This plate carries a robot's fogging unit above its electronics. Four posts hold it up, set back so that a scanner underneath can see forward.

Sizes in mm from the centre of the underside; x across, y rearward:

- posts: M6 screws from above, (±108,−45),(±108,150)
- fogging unit: 210 N full, on four M4 feet at (±140,±162)
- collar round it: inner face 215 from centre at z 22, leaning inward 3°; M4 screws there at y ±60
- light band below: M4 (±188,±70),(±70,±188); its outer wall leaves 436 inside, corners R108
- black liner below: M4 (±60,−43),(±60,153)
- floor sensors below: M3 pairs 22 apart, centred (±130,−186), turned 15° outward
- passing through: a connector, 31 over its nut, at (−140,−15); an M12 socket at (74,162); a tray's sump, 34 across, at (107,114)

Disinfectant can drip on it. Sag at the front feet should stay under 0.5 mm. 1,000 needed yearly.

The front feet stand 117 mm ahead of the front posts, so stiffness sets the thickness. The front pair brings 105 N. Over some 400 mm of width, and with the 195 mm between the posts bending too, 4 mm steel sags 105 × 117² × (117 + 195)/(3 × 205,000 × 2,133) = 0.34 mm. At 3 mm it would be 0.8 mm, which is too much. The plate is S235, laser cut.

It measures 428 mm square with R104 corners, which leaves 4 mm to the light band's wall. Four tabs, 24 mm wide, are bent up to lie against the collar's leaning wall, and are tapped M4 for its screws. A notch round each root lets it bend without tearing the edge.

Feet, band and liner screw into threads in the plate, so no nuts are needed between deck and liner. The openings are 40 mm for the connector, 16 mm for the M12 socket and 37 mm for the sump. Powder coat protects the steel from drips.

The model, in build123d:

```python
"""Deck."""

import functools
import math
from build123d import *

form_draft = 3
cover_t = 3
neck_y = 55
band_plan, band_z, band_h, band_t, band_seam = (440, 440, 110), 266, 17.7, 2, 0.3
collar_plan = (438, 438, 109)
collar_z = band_z + band_h + band_seam
sump_at = (107, 114)
sump_way = 37
deck_plan, deck_t = (428, 428, 104), 4
deck_z = collar_z - deck_t
deck_tab_y, deck_tab_w, deck_tab_h, collar_screw_z = 60, 24, 28, 302
cliff_r = 78.5
cliff_splay = 15
socket_at, socket_way = (-140, -15), 40  # the atomizer's socket, and the hole that it hangs through
stop_socket_at = (74, 162)
stop_socket_way = 14
CLEAR = {3: 3.4, 4: 4.5, 5: 5.5, 6: 6.6}
ON = (Align.CENTER, Align.CENTER, Align.MIN)
UP = (0, 0, 1)
LEFT = (-1, 0, 0)
RIGHT = (1, 0, 0)


def tan(degrees):
    return math.tan(math.radians(degrees))


def four(x, y, at=(0, 0)):
    return [(at[0] + i * x, at[1] + j * y) for j in (-1, 1) for i in (-1, 1)]


posts = [(s * 108, y) for y in (-45, 150) for s in (-1, 1)]
sensor_holes = [(-11, 0), (11, 0)]
band_centre = band_plan[0] / 2 - band_plan[2]
cliff_places = [Pos(s * band_centre, -band_centre, deck_z - band_t) * Rot(0, 0, s * cliff_splay) * Pos(0, -cliff_r) for s in (-1, 1)]
cliff_screws = [tuple((place * Pos(at)).position)[:2] for place in cliff_places for at in sensor_holes]
liner_screws = four(60, 98, (0, neck_y))
band_screws = four(188, 70) + four(70, 188)
feet = four(140, 162)


def wall(half, foot_z, lean, way, along, z, depth=0):
    """The plane of a leaning wall that stands half from the centre at foot_z and faces way; along is the x or y of its origin, depth moves it inward."""
    out = Vector(way)
    origin = out * (half - (z - foot_z) * tan(lean)) + Vector(abs(way[1]), abs(way[0]), 0) * along + Vector(0, 0, z)
    return Plane(origin, x_dir=Vector(UP).cross(out), z_dir=out + Vector(0, 0, tan(lean))).offset(-depth)


collar_wall = functools.partial(wall, collar_plan[0] / 2, collar_z, form_draft)
collar_screws = [collar_wall(way, s * deck_tab_y, collar_screw_z) for way in (LEFT, RIGHT) for s in (-1, 1)]


def parallel(points, by):
    """The polyline that runs by to the left of points."""
    ways = [(Vector(b) - Vector(a)).normalized() for a, b in zip(points, points[1:])]
    normals = [Vector(-w.Y, w.X) for w in ways]
    out = []
    for k, p in enumerate(points):
        a, b = normals[max(k - 1, 0)], normals[min(k, len(normals) - 1)]
        q = Vector(p) + (a + b) * (by / (1 + a.dot(b)))
        out.append((q.X, q.Y))
    return out


def outline(plane, points):
    """A sketch through points (u, v), or (u, v, r) where the corner is rounded."""
    with BuildSketch(plane) as sketch:
        with BuildLine():
            Polyline(*[p[:2] for p in points], close=True)
        make_face()
        for u, v, r in (p for p in points if len(p) > 2):
            fillet(sketch.vertices().sort_by_distance((u, v, 0))[0], r)
    return sketch.sketch


def bent(plane, middle, t):
    """The section of sheet t thick that follows the polyline middle, with an inside radius of t."""
    def side(by):
        points = parallel(middle, by)
        turns = [(Vector(b) - Vector(a)).cross(Vector(c) - Vector(b)).Z for a, b, c in zip(middle, middle[1:], middle[2:])]
        return [points[0], *((*p, t if turn * by > 0 else 2 * t) for p, turn in zip(points[1:], turns)), points[-1]]
    return outline(plane, side(t / 2) + side(-t / 2)[::-1])


def peg(places, d, z0, z1, draft=0, mode=Mode.ADD):
    """Round bosses or holes, d across at z0, that narrow by draft toward z1."""
    d1 = d - 2 * abs(z1 - z0) * tan(draft)
    with Locations(*[(x, y, min(z0, z1)) for x, y in places]):
        if draft:
            Cone(*((d / 2, d1 / 2) if z1 > z0 else (d1 / 2, d / 2)), abs(z1 - z0), align=ON, mode=mode)
        else:
            Cylinder(d / 2, abs(z1 - z0), align=ON, mode=mode)


def bore(places, d, z0, z1, draft=0):
    peg(places, d, z0, z1, draft, Mode.SUBTRACT)


def pierce(plane, d, reach=12):
    with Locations(plane):
        Cylinder(d / 2, 2 * reach, mode=Mode.SUBTRACT)


def bent_tab(screw, depth, root, z, t, h, w):
    """A tab w wide, bent up from the plate whose underside is at z, that lies against the inside of the wall at screw."""
    middle = screw.offset(-depth - t / 2)
    out = Vector(screw.z_dir.X, screw.z_dir.Y, 0).normalized()
    lean = screw.z_dir.Z / screw.z_dir.dot(out)
    corner = middle.origin.dot(out) + (middle.origin.Z - z - t / 2) * lean
    beside = middle.origin - out * middle.origin.dot(out)
    plane = Plane((beside.X, beside.Y, 0), x_dir=out, z_dir=out.cross(Vector(UP)))
    extrude(bent(plane, [(root, t / 2), (corner, t / 2), (corner - h * lean, t / 2 + h)], t), amount=w / 2, both=True)


with BuildPart() as deck:
    with BuildSketch():
        RectangleRounded(*deck_plan)
        with Locations(*four(deck_plan[0] / 2, deck_tab_y)):
            RectangleRounded(20, deck_tab_w + 2 * deck_t + 2, 2, mode=Mode.SUBTRACT)
    extrude(amount=deck_t)
    for screw in collar_screws:
        bent_tab(screw, cover_t, deck_plan[0] / 2 - 12, deck_z, deck_t, deck_tab_h, deck_tab_w)
        pierce(Pos(0, 0, -deck_z) * screw.location, 4, 9)
    for places, d in ((cliff_screws, 3), (liner_screws + band_screws + feet, 4), (posts, CLEAR[6]), ([socket_at], socket_way),
                      ([stop_socket_at], stop_socket_way + 2), ([sump_at], sump_way)):
        bore(places, d, 0, deck_t)

result = deck.part
```
